- Seals a moulded plastic cup to the elbow of a robot arm, against dust and water jets.
- Elbow: flat machined rim, Ø236 outside and 7 mm wide, with Ø14 bosses round four M4 threads on a 220 mm circle, at 45° to the axes.
- Cup: Ø236 outside, with a rim 3 mm wide. Round each screw it has a collar, Ø7.4 and 1 mm high, that stands on the metal and so sets the gap.
- The screws are about 170 mm apart along the rim, and the plastic rim must not bow between them.
- The cup comes off for service.
- 1,000 a year.

With screws 170 mm apart, solid rubber would push a thin plastic rim up between them. Closed-cell foam is soft enough to follow it and still lets no water through. At 1.5 mm thick it's squeezed by 33% in the 1 mm gap, which also takes up some warp in the cup.

The band is 5 mm wide: 2 mm more than the cup's rim, so it needn't be placed exactly, and 2 mm less than the elbow's. At each screw it widens into a Ø13 pad with a 7.6 mm hole. The cup's collar drops through that hole with 0.1 mm to spare all round, and the four collars hold the gasket in place. Small radii where pads meet band keep the foam from tearing there.

A steel-rule die cuts the outline and holes in one stroke.

The part in CadQuery (millimetres):

```python
"""Cup gasket."""

import math
import cadquery as cq


def polar(r, angle):
    return r * math.cos(math.radians(angle)), r * math.sin(math.radians(angle))


def circle_of(count, pcd, first=0):
    return [polar(pcd / 2, first + k * 360 / count) for k in range(count)]


FOAM_T = 1.5
RIM_R = 118
CUP_SCREWS = circle_of(4, 2 * RIM_R - 16, 45)

COLLAR_R = 3.7


def in_corner(edge):
    """Whether an upright edge lies where a screw's boss meets the band's inside."""
    c = edge.Center()
    return abs(math.hypot(c.x, c.y) - (RIM_R - 5)) < 0.01 and any(
        abs(math.dist((c.x, c.y), screw) - 6.5) < 0.01 for screw in CUP_SCREWS
    )


bosses = cq.Workplane("XY").pushPoints(CUP_SCREWS).circle(6.5).extrude(FOAM_T)

gasket = (
    cq.Workplane("XY")
    .circle(RIM_R)
    .circle(RIM_R - 5)
    .extrude(FOAM_T)
    .union(bosses)
    .edges("|Z")
    .filter(in_corner)
    .fillet(2)
)

holes = cq.Workplane("XY").pushPoints(CUP_SCREWS).circle(COLLAR_R + 0.1).extrude(FOAM_T)

result = gasket.cut(holes)
```
